- A hand grips it to lift an instrument's heavy works out of their case.
- Datum: the panel's top face, midway between the two fixing screws.
- Fixing: two M4 screws from below, 88 mm apart, reaching 7 mm above the panel. They come from a beam under the panel, so the panel itself carries nothing.
- Load: up to 500 N upward on one handle, spread by the hand.
- Room: instruments start 14 mm to one side of the screws' line; the case's raised rim starts 8.5 mm to the other. Corner screws limit it to 115 mm each way along the line. Stay below 52 mm in height.
- Fingers must pass under it, and bare hands must find no sharp edge.
- Dry rooms, occasional use.
- Two per set: 800 a year.

The narrow strip beside the rim suits a slim bow. I mill it to 10 mm thick from aluminium 6061-T6 plate, which needs no forming tool at 800 a year, and anodise it against wear from hands.

The bow is 98 mm long and 29 mm high. Under its middle there are 23 mm for the fingers, between legs 78 mm apart. The top is a shallow arch 6 mm thick. Taken as a beam on its two screws, 500 N spread along it gives 500 x 88 / 8 = 5,500 N mm over about 55 mm3: 100 MPa, against a yield near 275 MPa.

The legs are 10 mm square round the M4 holes, threaded 11 mm deep and drilled to 14 mm, so a screw 7 mm in never bottoms. Inside corners have a 5.5 mm radius, which a stout cutter can follow. All edges that the hand meets are rounded 1.5 mm, while the feet stay sharp and sit flat.

CAD program (FreeCAD, mm):

```python
"""Panel handle, drawn lying on its side: Y points up from the panel's top face."""

import FreeCAD as App
import Part
from FreeCAD import Vector

BOW_PITCH = 88
BOW_W = 10
BOW_H, BOW_SHOULDER, BOW_BAND, BOW_R, BOW_INNER_R, BOW_EDGE = 29, 22, 6, 10, 5.5, 1.5
BOW_THREAD, BOW_DRILL = 11, 14

TOL = 1e-6


def arch(half, shoulder, height, r):
    z = -BOW_W / 2
    left, right = Vector(-half, shoulder, z), Vector(half, shoulder, z)
    sides = Part.makePolygon([left, Vector(-half, 0, z), Vector(half, 0, z), right])
    top = Part.Arc(right, Vector(0, height, z), left).toShape()
    solid = Part.Face(Part.Wire(sides.Edges + [top])).extrude(Vector(0, 0, BOW_W))
    # the two upright edges where the sides meet the curved top
    corners = [e for e in solid.Edges if abs(e.CenterOfMass.y - shoulder) < TOL]
    return solid.makeFillet(r, corners)


BOW_OUTSIDE = ((BOW_PITCH + BOW_W) / 2, BOW_SHOULDER, BOW_H, BOW_R)
BOW_INSIDE = ((BOW_PITCH - BOW_W) / 2, BOW_SHOULDER - BOW_BAND + 2, BOW_H - BOW_BAND, BOW_INNER_R)

bow = arch(*BOW_OUTSIDE).cut(arch(*BOW_INSIDE))
# outlines of both flat faces, except where the feet meet the panel
rims = [
    e
    for e in bow.Edges
    if abs(abs(e.CenterOfMass.z) - BOW_W / 2) < TOL and e.CenterOfMass.y > TOL
]
bow = bow.makeFillet(BOW_EDGE, rims)

feet = [Vector(-BOW_PITCH / 2, 0, 0), Vector(BOW_PITCH / 2, 0, 0)]
for foot in feet:
    bow = bow.cut(Part.makeCylinder(2, BOW_THREAD, foot, Vector(0, 1, 0)))
    bow = bow.cut(Part.makeCylinder(1.65, BOW_DRILL, foot, Vector(0, 1, 0)))

result = bow
Part.show(result)
```
